- Watertight top of a floor robot's mop tank, which slides in under the robot from behind.
- Datum: floor plane, middle of the axle; y to the rear.
- ABS tank, rim at z = 15.5: radius 173 behind y = 48, plus two hollow tongues at |x| 64 to 94 reaching forward to y = 32. The water's wall inside runs along |x| = 123, y = 66 and radius 156.
- The robot's floor is at z = 18 and must keep the tongues from rising.
- Filling: a plug with a 14.5 mm neck at (68, 108).
- Air: a dry well, 17.6 × 29, at (0, 87) holds a sliding foam pad that ends at y = 95 or 99. One setting lets air in freely, the other only through an 8 × 18 membrane.
- A small roller's 2.5 mm axle lies at y = 164.5, z = 6.35, and must be held down.
- 300,000 a year.

Water escapes only as fast as air comes in, so this lid also sets the mop's two flow rates. It has two holes of 1.2 mm, joined by a groove in the top. The rear hole, at y = 107, opens over the water. The front one, at y = 97, opens over the dry well. The membrane covers the groove. With the pad ending at y = 95, air enters freely by the front hole. With the pad at 99, that hole is shut and air seeps through the membrane.

The lid is ABS like the tank, so that the two can be welded watertight. It is an injection moulded plate, 2 mm thick, with a rib 1.2 mm deep that drops inside the water's wall and locates it.

On each tongue a low pad with sloping edges rises to z = 17.85. It slides in under the robot's floor with 0.15 mm of play. Two short ribs reach down over the roller's axle. The filling hole is 14 mm, so the plug's neck is squeezed.

The model, in build123d:

```python
"""Tank lid."""

import math
from build123d import *

DRAFT = 0.6
WALL = 2
FLOOR_Z = 18
COVER_END = 48
TANK_R = 173
TANK_TOP = 15.5
WATER = (123, 66, 156)
TANK_TONGUE = (64, 32, 94)
SLIDER_AT = (0, 87)
PLUG_AT = (68, 108)
VENT_Y = (97, 107)  # the vent's holes: over the slider, and over the water
TANK_GATE = (0, 135)
TANK_ROLLER = (164.5, 6.35)
ADD = Mode.ADD
CUT = Mode.SUBTRACT
FRONT = Plane.XZ
FAR = 500


def both(points):
    """The points and their mirror images across the middle."""
    return [(side * x, *rest) for x, *rest in points for side in (1, -1)]


def discs(d, *centres):
    with BuildSketch() as s:
        with Locations(*(centres or [(0, 0)])):
            Circle(d / 2)
    return s.sketch


def rect(x0, y0, x1, y1, r=0):
    with BuildSketch() as s:
        with Locations(((x0 + x1) / 2, (y0 + y1) / 2)):
            RectangleRounded(abs(x1 - x0), abs(y1 - y0), r) if r else Rectangle(abs(x1 - x0), abs(y1 - y0))
    return s.sketch


def rects(w, h, centres, r=0):
    with BuildSketch() as s:
        with Locations(*centres):
            RectangleRounded(w, h, r) if r else Rectangle(w, h)
    return s.sketch


def outline(*corners):
    """A polygon; a third number rounds that corner."""
    points = [c[:2] for c in corners]
    if sum(a[0] * b[1] - a[1] * b[0] for a, b in zip(points, points[1:] + points[:1])) < 0:
        points.reverse()
    with BuildSketch() as s:
        Polygon(*points, align=None)
        for x, y, r in (c for c in corners if len(c) == 3):
            fillet(s.vertices().sort_by_distance((x, y, 0))[0], r)
    return s.sketch


def prisms(sketches, start, end, draft=0.0, on=Plane.XY):
    """The sketches drawn out from start to end. They have their size at start; a positive draft thins them toward end."""
    start, end = (-start, -end) if on is FRONT else (start, end)
    way, solids = math.copysign(1, end - start), []
    for sketch in sketches if isinstance(sketches, list) else [sketches]:
        for face in sketch.faces():
            solid = Solid.extrude(face if face.normal_at().Z > 0 else -face, (0, 0, end - start))
            if draft:
                walls = [f for f in solid.faces() if abs(f.normal_at().Z) < 0.5]
                solid = solid.draft(walls, Plane(origin=(0, 0, 0), z_dir=(0, 0, way)), draft)
            solids.append(solid.moved(on.location * Pos(0, 0, start)))
    return solids


def pad(sketches, start, end, draft=0.0, on=Plane.XY, mode=ADD):
    add(prisms(sketches, start, end, draft, on), mode=mode)


def pocket(sketches, start, end, draft=0.0, on=Plane.XY):
    pad(sketches, start, end, draft, on, CUT)


def ribs(sketches, root, top, on=Plane.XY):
    """Ribs and posts that have the sketch's size at their top, and thicken toward the root."""
    pad(sketches, top, root, -DRAFT, on)


def holes(d, centres, start, end, on=Plane.XY, draft=0.0):
    pocket(discs(d, *centres), start, end, draft, on)


def pair(sketch):
    return [sketch, sketch.mirror(Plane.YZ)]


def tank_plan(inset=0.0):
    with BuildSketch() as s:
        add(discs(2 * (TANK_R - inset)) & rect(-FAR, COVER_END + inset, FAR, FAR))
        fillet(s.vertices().sort_by(Axis.Y)[:2], 5 - inset)
    return s.sketch


def water_plan(grow=0.0):
    half, front, radius = WATER
    return discs(2 * (radius + grow)) & rect(-half - grow, front - grow, half + grow, FAR)


def tongues():
    x0, y0, x1 = TANK_TONGUE
    return pair(outline((x0, COVER_END + 1), (x0, y0 + 2), (x0 + 2, y0), (x1 - 2, y0), (x1, y0 + 2), (x1, COVER_END + 1)))


x0, y0, x1 = TANK_TONGUE
with BuildPart() as p:
    pad([tank_plan(), *tongues()], TANK_TOP, TANK_TOP + WALL)
    pad(pair(rect(x0 + 3, y0 + 0.5, x1 - 3, y0 + 5)), TANK_TOP + WALL, FLOOR_Z - 0.15, 60)  # they bear under the chassis
    pad(discs(7, TANK_GATE), TANK_TOP + WALL, FLOOR_Z - 0.15, 60)  # the sprue's pad
    pad(water_plan(-0.2) - water_plan(-1.4), TANK_TOP - 1.2, TANK_TOP)
    ribs(rects(2, 2.2, both([(4.6, TANK_ROLLER[0])])), TANK_TOP, TANK_ROLLER[1] + 1.4)
    holes(14, [PLUG_AT], TANK_TOP, TANK_TOP + WALL)
    # Water leaves as fast as air comes in: slowly through the membrane over this groove, or freely when the slider uncovers its front hole.
    holes(1.2, [(SLIDER_AT[0], y) for y in VENT_Y], TANK_TOP, TANK_TOP + WALL)
    pocket(rect(SLIDER_AT[0] - 1, VENT_Y[0] - 1.2, SLIDER_AT[0] + 1, VENT_Y[1] + 1.2, 0.8), TANK_TOP + WALL - 0.6, TANK_TOP + WALL)

result = p.part
```
